At the hips and knees of a small walking robot, this part holds the servo's case by its two end faces and fixes it to the neighbouring limb. Taking the middle of the case's mounting holes as datum, the end faces are 39 mm apart, one with three pilots for 2 mm screws on a 14 mm circle (one toward the motor end, one to each side) and the other with four on a 15 mm square; the motor end of the case is 10 mm away and the output axis 20 mm the other way, where a 20 mm disc turns 2.5 mm outside each end face. Beyond the motor end lies the limb's flat face, with four M3 clearance holes on a 10 mm square: at the hips its screws come from the limb's side once the servo is in, at the knees from the servo's side before it, with heads 2.4 mm high. It bears 1.5 N m about the output axis, and 2,000 are needed a year.

Two end faces and a limb beyond the motor call for a U, cut by laser from 2 mm aluminium 5052-H32 and folded twice. It is 43 mm over the cheeks, which lie directly on the case.

The cheeks differ because the servo's faces do: one is round with holes on the 14 mm circle, the other square with four on the 15 mm square. Both end 10 mm from the output axis, at the disc's rim.

The web's outer face is 17 mm from the mounting centre, which leaves 5 mm between case and web. The knee screws' 2.4 mm heads fit there.

No nut can be held behind the web once a hip servo is in, so its four holes are tapped M3. Even if one cheek took all the torque, the 14 mm left at a pair of threads would see 3 x 1500 / (14 x 2²) = 80 MPa in shear, against about 110 at yield.

The part in build123d (millimetres):

```python
"""Short bracket. The round cheek (+x) lies on the servo's gear cover, which has three pilots, the square one on its rear cover.

The web's outer face lies on z = 0, the middle of the case's mounting holes at z = 17 and the output axis at z = 37.
"""

from build123d import *

SHEET = 2
BEND_R = 2
CHEEK_W = 20
EYE_D = 8  # centre hole of every screw pattern
SCREW_CIRCLE = 14
WEB_PITCH = 10  # the same pattern turned 45 degrees, in the web
M3 = 3
SMALL_CLEAR = 2.2
CASE_H = 39
CASE_SQUARE = 15  # the four holes of the rear cover
HOLDER_SPAN, HOLDER_REACH = CASE_H + 2 * SHEET, 17  # as screwed to the case; the cheeks spring by the fold's 0.3 at under a third of yield
HOLDER_CORNER = 1
CROSS = [(SCREW_CIRCLE / 2, 0), (0, SCREW_CIRCLE / 2), (-SCREW_CIRCLE / 2, 0), (0, -SCREW_CIRCLE / 2)]
SQUARE = [(i * WEB_PITCH / 2, j * WEB_PITCH / 2) for i in (-1, 1) for j in (-1, 1)]


def u_section(span, height):
    """A U on z = 0, open upward, as a sketch in the plane XZ."""
    with BuildSketch() as section:
        RectangleRounded(span, 2 * height, BEND_R + SHEET, align=(Align.CENTER, Align.MIN))
        with Locations((0, SHEET)):
            RectangleRounded(span - 2 * SHEET, 2 * height, BEND_R, align=(Align.CENTER, Align.MIN), mode=Mode.SUBTRACT)
        Rectangle(span, height, align=(Align.CENTER, Align.MIN), mode=Mode.INTERSECT)
    return Plane.XZ * section.sketch


height = HOLDER_REACH + CHEEK_W / 2
with BuildPart() as bracket:
    extrude(u_section(HOLDER_SPAN, height), amount=CHEEK_W / 2, both=True)
    fillet(bracket.edges().filter_by(Axis.X).group_by(Axis.Z)[-1].group_by(Axis.X)[0], HOLDER_CORNER)
    with BuildSketch(Plane.YZ):
        with Locations((0, HOLDER_REACH)):
            Rectangle(2 * CHEEK_W, CHEEK_W, align=(Align.CENTER, Align.MIN))
            Circle(CHEEK_W / 2, mode=Mode.SUBTRACT)
            Circle(EYE_D / 2)
            with Locations(*CROSS):
                Circle(SMALL_CLEAR / 2)
    extrude(amount=HOLDER_SPAN, mode=Mode.SUBTRACT)
    with BuildSketch(Plane.YZ):
        with Locations((0, HOLDER_REACH)):
            Circle(EYE_D / 2)
            with GridLocations(CASE_SQUARE, CASE_SQUARE, 2, 2):
                Circle(SMALL_CLEAR / 2)
    extrude(amount=-HOLDER_SPAN, mode=Mode.SUBTRACT)
    with BuildSketch():
        Circle(EYE_D / 2)
        with Locations(*SQUARE):
            Circle(M3 / 2)  # tapped M3: the hips need no nuts, and at the knees the screws stand as studs
    extrude(amount=SHEET, mode=Mode.SUBTRACT)

result = bracket.part
```
